A small outer-rotor motor turns each axis of a camera gimbal. This piece is its fixed core. Heights are from the mounting face, in mm.

- Below: a lid with an 8.5 mm bore. Three M1.6 × 4 screws on 6.2 radius come through 1.3 mm of the lid.
- Stator: bore 8.5, 5 tall, standing at height 4, bonded on.
- Bearing: 7 mm outside, 2.5 wide, its 8.2 mm flange resting at height 8.7, bonded in. It must run true to the stator and the lid's bore.
- The rotor can is 18.6 mm outside and 17 mm inside; its edge turns at height 2.3. Magnets of 15.2 mm bore start at 3.6.
- The winding's flat lead passes down at 6.2 radius, through a way of 5.4 × 2.
- The bearing carries up to 78 N sideways.
- Some dust; 60,000 a year.

Bearing, stator and lid must share one axis, so this is a turned part: the tube, pilot and bore are all round the same centre. It is 6061-T6 bar, with the slot, holes and vents milled and the surface anodised black.

The tube is 8.47 mm outside and 7.02 mm inside, which leaves thin gaps for the bonds. Its wall is only 0.7 mm, but 78 N acting 4 mm above the shoulder gives about 10 MPa.

A 9.4 mm shoulder sets the stator at height 4. The same tube runs on 0.9 mm below the face as the pilot for the lid.

The 18 mm flange is 2 mm thick, so the can clears it by 0.3 mm. A 16 mm step rises 0.5 mm inside the can's edge, so dust can't blow straight in from the side. The step also gives the M1.6 threads 2.8 mm of metal. Twelve shallow scallops in the rim serve as vents under the can.

The part in OpenSCAD (millimetres):

```openscad
// Motor base.

$fn = 96;

EDGE = 0.2;
M16 = 1.6;
BASE_D = 18;
BASE_T = 2;
// scallops in the base's rim, under the can
VENTS = 12;
VENT_D = 2.5;
VENT_CIRCLE = 9.35;
VENT_DEPTH = 0.8;
STATOR_FOOT = 4;
STEP_D = 16;
STEP_TOP = 2.8;
SHOULDER_D = 9.4;
TUBE_D = 8.47;
TUBE_TOP = 8.7;
PILOT_L = 0.9;
// three screws, and the lead's slot at 0 degrees
MOTOR_CIRCLE = 6.2;
MOTOR_ANGLES = [60, 180, 300];
BEARING_SEAT = 7.02;
RIBBON_WAY = 5.4;
SLOT_W = 2;
eps = 0.01;

// A solid of revolution about z through [diameter, z] points.
module turned(points) {
    rotate_extrude()
        polygon([for (p = points) [p[0] / 2, p[1]]]);
}

module ribbon_slot(x, width = SLOT_W) {
    hull()
        for (side = [-1, 1])
            translate([x, side * (RIBBON_WAY - width) / 2])
                circle(d = width);
}

bore = BEARING_SEAT;

difference() {
    turned([
        [bore + 2 * EDGE, -PILOT_L],
        [TUBE_D - 2 * EDGE, -PILOT_L],
        [TUBE_D, EDGE - PILOT_L],
        [TUBE_D, 0],
        [BASE_D, 0],
        [BASE_D, BASE_T],
        [STEP_D, BASE_T],
        [STEP_D, STEP_TOP],
        [SHOULDER_D, STEP_TOP],
        [SHOULDER_D, STATOR_FOOT],
        [TUBE_D, STATOR_FOOT],
        [TUBE_D, TUBE_TOP - EDGE],
        [TUBE_D - 2 * EDGE, TUBE_TOP],
        [bore + 2 * EDGE, TUBE_TOP],
        [bore, TUBE_TOP - EDGE],
        [bore, EDGE - PILOT_L]
    ]);

    for (a = MOTOR_ANGLES)
        rotate([0, 0, a])
            translate([MOTOR_CIRCLE, 0, -eps])
                cylinder(d = M16, h = STEP_TOP + 2 * eps);

    translate([0, 0, -eps])
        linear_extrude(STEP_TOP + 2 * eps)
            ribbon_slot(MOTOR_CIRCLE);

    for (i = [0 : VENTS - 1])
        rotate([0, 0, i * 360 / VENTS])
            translate([VENT_CIRCLE, 0, BASE_T - VENT_DEPTH])
                cylinder(d = VENT_D, h = VENT_DEPTH + eps);
}
```
